On top of a spraying quadcopter a 35 g satellite antenna with a compass stands on an upright 5 mm rod, its centre about 95 mm above the cover. This part joins rod to cover and must keep the compass on its heading. The cover is 2 mm plastic with 3.4 mm holes at (0, 8.5), (-6, -6) and (6, -6) mm from the rod's axis, reached from inside, and a 1 mm rubber seal, 24 mm across, lies on it; the rod has a 2 mm cross hole, 5 mm from its lower end, for a spring pin 8 mm long. A 3 g landing puts 1 N on the antenna, the place is wet, and 200 are needed a year.

A compass close by rules out magnetic steel, so this is 6061 aluminium, turned from bar and anodised against the wet. The load is only 1 N x 95 mm = 0.1 N m, and the shape follows from the joints.

The 24 mm flange covers the seal. It is 5.5 mm thick because an M3 x 8 screw, after the cover and the squeezed seal, has 5.15 mm left. The thread is fully used and the tip stays inside. The three threads are unevenly spaced, so the foot fits one way only. They are open at the top, and water could run down them past the seal, so the screws are set with medium thread locker, which fills the threads.

A 9 mm stem rises to 22 mm, with a socket 5.1 mm wide and 10 mm deep, which leaves room for adhesive round the rod. A 2 mm cross hole at half the socket's depth takes the pin, which keeps the rod from turning but also goes in with the rod half a turn round. A reversed compass can make the craft fly away, so check that the antenna's front points to the craft's nose before the adhesive sets. The stem widens towards the flange to avoid a sharp corner.

The part in CadQuery (millimetres):

```python
"""Mast foot."""

import cadquery as cq

BOND = 0.1
MAST_D = 5
MAST_L = 80
FOOT_D = 24
FOOT_H = 22
FOOT_FLANGE = 5.5
FOOT_SOCKET = 10
FOOT_SCREWS = [(0, 8.5), (-6, -6), (6, -6)]  # unevenly spaced, so that the foot fits one way only
PUCK_BOSS = 7
PUCK_SOCKET = 4
STEM_D = 9
MAST_PIN_D = 2
MAST_PINS = (FOOT_SOCKET / 2, MAST_L - PUCK_SOCKET - PUCK_BOSS / 2)


def turned(points):
    """Revolves (radius, z) about z."""
    return cq.Workplane("XZ").polyline(points).close().revolve(360, (0, 0), (0, 1))


r, stem = FOOT_D / 2, STEM_D / 2
foot = (
    turned([(0, 0), (r, 0), (r, FOOT_FLANGE - 0.5), (r - 0.5, FOOT_FLANGE), (stem + 1.5, FOOT_FLANGE), (stem, FOOT_FLANGE + 4), (stem, FOOT_H - 0.5), (stem - 0.5, FOOT_H), (0, FOOT_H)])
    .faces(">Z")
    .workplane(origin=(0, 0, FOOT_H))
    .hole(MAST_D + BOND, FOOT_SOCKET)
    .pushPoints(FOOT_SCREWS)
    .hole(3)
)
pin = (
    cq.Workplane("YZ", origin=(0, 0, FOOT_H - FOOT_SOCKET + MAST_PINS[0]))
    .circle(MAST_PIN_D / 2)
    .extrude(STEM_D, both=True)
)

result = foot.cut(pin)
```
